Please design the link between a small wiper motor's shaft and the arm that it swings over a camera window. Heights are from the camera housing's front face, along the shaft.

The shaft is 5 mm thick, with a flat 2 mm from its axis that starts at 2.5 mm height. It ends at 8 mm, with an M2.5 thread in its end. The motor's nut, 11 mm across, fills the space up to 2 mm. The arm is a spring strip, 7 mm wide and 0.4 mm thick; its underside lies at 9.4 mm. It swings 80° with up to 0.4 N m, and must not slip or twist on the hub.

Room is tight. The housing tilts about an axis 67 mm behind its front face and 33 mm below the shaft, and a fixed ceiling passes 88 mm from that axis. The part is out in dripping water. 100 a year.

The ceiling decides the size. A hub 13 mm in diameter that ends 10 mm from the face reaches √(77² + 39²) = 86.3 mm from the tilt axis at its chamfer, which leaves 1.7 mm. It starts at 2.5 mm, 0.5 mm above the nut.

I turn it from 6061, mill bore and slot, and anodise it black against the wet. The bore takes 5.5 mm of shaft. An M3 set screw from the side bears on the flat and carries the torque.

Across the face runs a slot, 7.05 mm wide and 0.6 mm deep. The strip lies in it with 0.05 mm of play, so the slot's sides drive the arm, not friction under a screw. Between slot and shaft end 1.4 mm of metal remain, with a 2.9 mm hole. One M2.5 screw through it into the shaft's end clamps arm and hub together.

The part in build123d (millimetres):

```python
"""Wiper hub. Set on the shaft's flat; the slot across its face, along y, drives the arm, and one screw clamps both on the shaft's end. z = 0 is the camera housing's front face."""

from functools import cache
from build123d import *

WIPER_HUB, WIPER_LIFT, WIPER_TOP = 13, 2.5, 10  # the hub's diameter, and both its ends from the housing's front face; it passes under the fixed ceiling as the housing tilts up
LEAF_W = 7
UP = (Align.CENTER, Align.CENTER, Align.MIN)
CLEAR = {2.5: 2.9, 3: 3.4, 4: 4.5, 5: 5.5, 6: 6.6, 8: 9}


def at(point, z=(0, 0, 1), x=None):
    """A place whose z axis points along z; its x axis is the part's x, or y where z lies along x."""
    return Location(Plane(point, z_dir=z, x_dir=x or ((0, 1, 0) if z[0] else (1, 0, 0))))


def turned(*outline):
    """Revolves an outline of (diameter, z) or (diameter, z, chamfer) corners about z."""
    with BuildPart() as piece:
        with BuildSketch(Plane.XZ):
            Polygon(*broken([(c[0] / 2, *c[1:]) for c in outline]), align=None)
        revolve(axis=Axis.Z)
    return piece.part


def broken(corners):
    """The corners of an outline, with a chamfer at those that give one."""
    points = []
    for k, corner in enumerate(corners):
        here = Vector(corner[:2])
        ways = [(Vector(other[:2]) - here).normalized() for other in (corners[k - 1], corners[(k + 1) % len(corners)])]
        points += [here + way * corner[2] for way in ways] if len(corner) > 2 else [here]
    return [(p.X, p.Y) for p in points]


def cut(tool, *places):
    """Takes the tool out of the piece in hand at each place."""
    for place in places:
        add((place if isinstance(place, Location) else Pos(*place)) * tool, mode=Mode.SUBTRACT)


@cache
def drilled(d, depth):
    """A plain hole along -z."""
    return Solid.make_cylinder(d / 2, depth, Plane.XY.offset(-depth))


WIPER_SHAFT = 5
WIPER_GRIP = 5.5
LEAF_Z = WIPER_TOP - 0.6  # the floor of the arm's slot
WIPER_SET_Z = WIPER_LIFT + WIPER_GRIP / 2

with BuildPart() as hub:
    add(turned((0, WIPER_LIFT), (WIPER_HUB, WIPER_LIFT, 0.5), (WIPER_HUB, WIPER_TOP, 0.5), (0, WIPER_TOP)))
    with Locations((0, 0, LEAF_Z)):
        Box(LEAF_W + 0.05, 2 * WIPER_HUB, 2, align=UP, mode=Mode.SUBTRACT)
    cut(drilled(WIPER_SHAFT, WIPER_GRIP), at((0, 0, WIPER_LIFT), (0, 0, -1)))
    cut(drilled(CLEAR[2.5], LEAF_Z - WIPER_LIFT), (0, 0, LEAF_Z))
    cut(drilled(3, WIPER_HUB / 2), at((WIPER_HUB / 2, 0, WIPER_SET_Z), (1, 0, 0)))

result = hub.part
```
